This part guides the two jaws of an air gripper on loose balls. Datum: centre of its underside, X along the travel.
- Jaws: 8 mm wide, undersides 5.8 mm up, 9 mm of travel each. With their end plates they reach X ±31.4 when open.
- Balls: 2.5 mm, in rows at Y ±4.4, 7.7 mm up.
- Fingers sweep the space from 10.8 mm up.
- Lever arms rise from pivots at X ±13.7, 4.5 mm below the datum. Their 4.46 mm ball tips pass through from below at X ±18.2, and the arms swing 21.5° each way.
- The housing offers M3 threads at X ±18, Y ±9.5, and 3 mm dowels standing 5 mm high at (2.4, 8.6) and (−2.4, −8.6). Set screws stand 0.5 mm proud at (13.7, −9.5) and (−13.7, 9.5).
- Hardest grip: 148 N a jaw along X, 22.5 mm up.
- Humid air, no cover; 2,000 a year.

The grip acts 14.8 mm above the balls, so each jaw puts at least 148 × 14.8 = 2.2 Nm into the raceways. They must be hard, and the air is humid: stainless 420 at 55 HRC, milled from flat bar, then ground.

The channel is 9 mm wide and 4.2 mm deep. It clears the jaws by 0.5 mm at each side and below, and leaves a 5.3 mm floor to tie the walls together. Each raceway is a gothic arch of 1.3 mm radius that meets the ball 40° from upright, so it holds the jaw both up and down.

A length of 63 mm covers the open jaws. Two windows, 14 × 5 mm, pass the lever tips and their swing. Screw heads sink into 6.5 mm counterbores, which leave only 0.6 mm behind the raceways. Shallow reliefs underneath clear the set screws.

CAD program (CadQuery, mm):

```python
"""Rail."""

from math import cos, isclose, radians, sin, sqrt, tan
import cadquery as cq

DRILL_POINT = 140
LEAD_IN = 0.3
EDGE_BREAK = 0.15
PIVOT_X = 13.7
REAM_STOCK, REAM_RUNOUT = 0.2, 1
RAIL_L, RAIL_W, RAIL_H, RAIL_CORNER_R = 63, 26.5, 9.5, 0.3
CHANNEL_W, CHANNEL_DEPTH = 9, 4.2
WINDOW_W, WINDOW_L = 5, 14
SCREW_X = 18
SCREW_Y = 9.5
SCREW_HOLE_D = 3.4
COUNTERBORE_D, COUNTERBORE_DEPTH = 6.5, 3.2
DOWEL_D = 3
DOWEL_X = 2.4
DOWEL_Y = 8.6
DOWEL_HOLE_DEPTH = 5.5
SET_RELIEF_DEPTH = 1
RUN = 0.04
BALL_D = 2.5
BALL_Y, RACE_SINK = 4.4, 1.8
RACE_R, RACE_ANGLE = 1.3, 40
ROOT_R = 0.5
FLOOR_H, RACE_H = RAIL_H - CHANNEL_DEPTH, RAIL_H - RACE_SINK
RACE_CENTRE = tuple((RACE_R - BALL_D / 2) * f(radians(RACE_ANGLE)) for f in (sin, cos))
SIDES = (-1, 1)
SCREWS = [(i * SCREW_X, j * SCREW_Y) for i, j in ((-1, -1), (1, -1), (1, 1), (-1, 1))]
DOWELS = [(s * DOWEL_X, s * DOWEL_Y) for s in SIDES]
SET_SCREWS = [(s * PIVOT_X, -s * SCREW_Y) for s in SIDES]


def drill_tip(d):
    """The length of the drill's point."""
    return d / 2 / tan(radians(DRILL_POINT / 2))


def drilled(d, depth):
    """A blind hole, up from the underside, that ends in the drill's point."""
    profile = [(0, 0), (d / 2, 0), (d / 2, depth), (0, depth + drill_tip(d))]
    return cq.Workplane("XZ").polyline(profile).close().revolve(360, (0, 0), (0, 1))


def reamed(d, depth, lead=LEAD_IN):
    """A reamed hole, up from the underside, with a lead-in at the mouth."""
    pilot = round(d - REAM_STOCK, 1)
    mouth = (
        cq.Workplane("XZ")
        .polyline([(0, 0), (d / 2 + lead, 0), (d / 2, lead), (d / 2, depth), (0, depth)])
        .close()
        .revolve(360, (0, 0), (0, 1))
    )
    return drilled(pilot, depth + REAM_RUNOUT).union(mouth)


def rims(part, d, z):
    """The round edges of diameter d at height z."""
    return part.edges("%CIRCLE").filter(
        lambda e: isclose(2 * e.radius(), d, abs_tol=1e-6) and isclose(e.Center().z, z, abs_tol=1e-6)
    )


def raceway(y):
    """The room of a ball row: two gothic arches, face to face."""
    a, b = RACE_CENTRE
    w, h = sqrt(RACE_R**2 - b**2) - a, sqrt(RACE_R**2 - a**2) - b
    u, v = (BALL_D / 2 * f(radians(RACE_ANGLE)) for f in (sin, cos))
    return (
        cq.Workplane("YZ", origin=(0, y, RACE_H))
        .moveTo(w, 0)
        .threePointArc((u, v), (0, h))
        .threePointArc((-u, v), (-w, 0))
        .threePointArc((-u, -v), (0, -h))
        .threePointArc((u, -v), (w, 0))
        .close()
        .extrude(RAIL_L / 2, both=True)
    )


rail = (
    cq.Workplane("XY")
    .box(RAIL_L, RAIL_W, RAIL_H, centered=(True, True, False))
    .edges("|Z")
    .fillet(RAIL_CORNER_R)
)
channel = cq.Workplane("XY", origin=(0, 0, FLOOR_H)).box(
    RAIL_L, CHANNEL_W, CHANNEL_DEPTH, centered=(True, True, False)
)
rail = rail.cut(channel).faces("<Z or >Z").edges().chamfer(EDGE_BREAK)

# A raceway in each wall of the channel
for s in SIDES:
    rail = rail.cut(raceway(s * BALL_Y))

# Windows for the levers
windows = (
    cq.Workplane("XY")
    .pushPoints([(s * PIVOT_X, 0) for s in SIDES])
    .slot2D(WINDOW_L, WINDOW_W)
    .extrude(FLOOR_H)
)
rail = rail.cut(windows)
window_x, window_y = PIVOT_X + WINDOW_L / 2 + 0.1, WINDOW_W / 2 + 0.1
rail = rail.edges(
    cq.selectors.BoxSelector((-window_x, -window_y, FLOOR_H - 0.1), (window_x, window_y, FLOOR_H + 0.1))
).chamfer(EDGE_BREAK)

rail = (
    rail.faces(">Z")
    .workplane(origin=(0, 0, RAIL_H))
    .pushPoints(SCREWS)
    .cboreHole(SCREW_HOLE_D, COUNTERBORE_D, COUNTERBORE_DEPTH)
)
rail = rims(rail, COUNTERBORE_D, RAIL_H).chamfer(EDGE_BREAK)
rail = rims(rail, COUNTERBORE_D, RAIL_H - COUNTERBORE_DEPTH).fillet(ROOT_R)

# Dowel holes, and reliefs over the set screws
for x, y in DOWELS:
    rail = rail.cut(reamed(DOWEL_D + RUN, DOWEL_HOLE_DEPTH).translate((x, y, 0)))
for x, y in SET_SCREWS:
    rail = rail.cut(drilled(SCREW_HOLE_D, SET_RELIEF_DEPTH).translate((x, y, 0)))

result = rail
```
